In a toy's dart launcher, a gear motor turns a release shaft that frees one dart every 60 degrees. This part sits on the motor, drives that shaft and tells the controller when a shot is over.

Distances are from the motor's face.
- Motor shaft: 3 mm, D-shaped, 2.5 over the flat, ending at 10 mm. Seen from that end, it turns clockwise. Torque 0.03 N m, 0.1 when stalled.
- Release shaft: parallel, 15 mm away. Its gear has 30 teeth, module 0.5, 3.6 mm wide, starting at 1.6 mm. It turns once for each turn of the motor.
- Switch: its plunger, 1.6 mm across with a round tip, points at the motor's axis at 8.6 mm. At rest the tip is 3.7 mm from the axis; it may be pushed 1.1 mm.
- The switch is pressed once a shot. It must release sharply, as the motor is braked at that moment.
- From 5.7 mm outward, a rib stands 5.5 mm from the axis.
- Yearly need: 100,000.

Two jobs at a fixed angle to each other are best moulded as one piece, since then nothing can slip between them. Acetal suits both the teeth and the rubbing plunger.

Turn for turn at 15 mm means 30 teeth of module 0.5 here too, 3.6 mm wide. A stalled motor puts 0.1 / 0.0075 = 13 N on a tooth, about 20 MPa at its root.

Beyond the gear is a cam with six lobes, one for each 60 degree step. Its rounded crests stand at about 4.5 mm, so they push the plunger by 0.8 of its 1.1 mm and pass the rib with 0.9 to spare. Each lobe climbs over about 30 degrees, stays nearly level for 16 and falls over the last 14. The slow rise is easy on the motor, and the steep back gives the sharp release.

The D bore is slightly undersized for a press fit, with a funnel at its mouth. It is blind at 8.4 mm, so the shaft's end sets the position.

The part in build123d (millimetres):

```python
"""Dart pinion. The motor's gear. Its near face is at z = 0, 1.6 mm from the motor's face, and z points away from the motor. Its six lobes press the cycle switch once for each dart; their steep backs let it go when the shot is over."""

import math
from build123d import *

DRAFT = 1.5
LEAD_IN = 0.3  # at the mouth of a bore
MODULE = 0.5
BACKLASH = 0.12


def tan(angle):
    return math.tan(math.radians(angle))


def polar(radius, angle, centre=(0, 0)):
    return centre[0] + radius * math.cos(math.radians(angle)), centre[1] + radius * math.sin(math.radians(angle))


def contour(points, inset, level):
    """An outline of corners (x, y, radius), drawn in by inset and laid on level: a height, or a function of x and y."""
    spots = [Vector(p[0], p[1]) for p in points]
    way = math.copysign(1, sum(a.cross(b).Z for a, b in zip(spots, spots[1:] + spots[:1])))
    lift = lambda p: Vector(p.X, p.Y, level(p.X, p.Y) if callable(level) else level)
    corners = []
    for k, point in enumerate(points):
        a, b = (spots[k] - spots[k - 1]).normalized(), (spots[(k + 1) % len(spots)] - spots[k]).normalized()
        tip = spots[k] + Vector(0, 0, way).cross(a + b) * (inset / (1 + a.dot(b)))
        if len(point) > 2 and point[2]:
            radius, half = max(point[2] - inset * math.copysign(1, way * a.cross(b).Z), 0.3), math.acos(a.dot(b)) / 2
            leg = radius * math.tan(half)
            corners.append([tip - a * leg, tip + (b - a).normalized() * (radius / math.cos(half) - radius), tip + b * leg])
        else:
            corners.append([tip])
    edges = []
    for corner, after in zip(corners, corners[1:] + corners[:1]):
        edges += [Edge.make_three_point_arc(*map(lift, corner))] if len(corner) > 1 else []
        edges.append(Edge.make_line(lift(corner[-1]), lift(after[0])))
    return edges


def pad(points, foot, top, bevel=0, wall=0, draft=DRAFT):
    """A drafted block on an outline, with a bevel round its top. With wall: the room inside it."""
    at = lambda level, drop: (lambda x, y: level(x, y) - drop) if callable(level) else level - drop
    high = max(abs((top(*p[:2]) if callable(top) else top) - (foot(*p[:2]) if callable(foot) else foot)) for p in points)
    lean = high * tan(draft)
    rings = [contour(points, wall, at(foot, wall > 0))]
    if bevel:
        rings.append(contour(points, wall + lean, at(top, bevel + wall * 0.4)))
    rings.append(contour(points, wall + lean + (max(bevel - wall * 0.6, 0.1) if bevel else 0), at(top, wall)))
    faces = [Face(Wire(rings[0])), Face(Wire(rings[-1]))]
    for a, b in (pair for low, up in zip(rings, rings[1:]) for pair in zip(low, up)):
        flat = a.geom_type == GeomType.LINE and abs((a % 0).cross(b @ 0 - a @ 0).normalized().dot(b @ 1 - a @ 0)) < 1e-7
        faces.append(Face(Wire.make_polygon([a @ 0, a @ 1, b @ 1, b @ 0])) if flat else Face.make_surface_from_curves(a, b))
    return Solid(Shell(faces)).fix()


def turned(profile, origin=(0, 0, 0), axis=(0, 0, 1), seam=(0, 0, -1)):
    """A round body from (radius, distance) points along an axis."""
    plane = Plane(origin, x_dir=seam if abs(Vector(axis).normalized().Z) < 0.01 else None, z_dir=axis)
    points = [(0, profile[0][1])] * bool(profile[0][0]) + list(profile) + [(0, profile[-1][1])] * bool(profile[-1][0])
    return Solid.revolve(Face(Wire.make_polygon([plane.from_local_coords((r, 0, h)) for r, h in points])), 360, Axis(origin, axis))


def teeth(count, shift, turn=0):
    """The outline of an involute gear, with a tooth on the line at turn."""
    pitch, base = MODULE * count / 2, MODULE * count / 2 * math.cos(math.radians(20))
    root, tip = pitch + MODULE * (shift - 1.25), pitch + MODULE * (shift + 0.95)
    involute = lambda angle: math.tan(angle) - angle
    half = lambda r: math.degrees((MODULE * (math.pi / 2 + 2 * shift * tan(20)) - BACKLASH / 2) / (2 * pitch) + involute(math.radians(20)) - involute(math.acos(min(base / r, 1))))
    flank = [(r, half(r)) for r in (root, (root + tip) / 2, tip)]
    edges = []
    for k in range(count):
        angle = turn + 360 * k / count
        rise, fall = [polar(r, angle - a) for r, a in flank], [polar(r, angle + a) for r, a in flank[::-1]]
        edges += [Edge.make_three_point_arc(*rise), Edge.make_line(rise[-1], fall[0]), Edge.make_three_point_arc(*fall), Edge.make_line(fall[-1], polar(root, angle + 360 / count - flank[0][1]))]
    return Face(Wire(edges))


SHAFT_STOP = 0.9
N20_SHAFT = 3
N20_FLAT = 2.5
N20_OUT = 10
CYCLE_LIFT = 0.9
DARTS = 6
DART_TEETH, DART_GEAR_W, DART_GEAR_Y, DART_MOTOR_Y = 30, 3.6, -25.6, -27.2
INDEX_R, CREST_FROM, CREST_TO = 3.7, 30, 46  # where the six-lobed cam on the motor's gear meets the plunger, and the angles of each crest


def d_bore(play):
    """The section of an N20's D shaft, with its flat toward +y."""
    with BuildSketch() as section:
        Circle(N20_SHAFT / 2 + play)
        with Locations((0, N20_FLAT - N20_SHAFT / 2 + play)):
            Rectangle(4, 2, align=(Align.CENTER, Align.MIN), mode=Mode.SUBTRACT)
    return section.sketch


def d_mouth(z, way):
    """A funnel that leads a D shaft, flat and all, into its bore."""
    return turned([(N20_SHAFT / 2 + LEAD_IN, z), (0.9, z + 0.9 * way)])


deep, crest = N20_OUT + DART_MOTOR_Y - DART_GEAR_Y, INDEX_R + CYCLE_LIFT
lobes = [(*polar(r, 90 + 60 * k + a), corner) for k in range(DARTS) for r, a, corner in ((INDEX_R - 0.2, 0, 0.5), (crest, CREST_FROM, 1.5), (crest, CREST_TO, 0.5))]
with BuildPart() as gear:
    extrude(teeth(DART_TEETH, 0), DART_GEAR_W, dir=(0, 0, 1))
    add(pad(lobes, DART_GEAR_W, deep + SHAFT_STOP, draft=0.55))
    extrude(d_bore(-0.035), deep, mode=Mode.SUBTRACT)  # pressed home on the shaft's end
    add(d_mouth(0, 1), mode=Mode.SUBTRACT)

result = gear.part
```
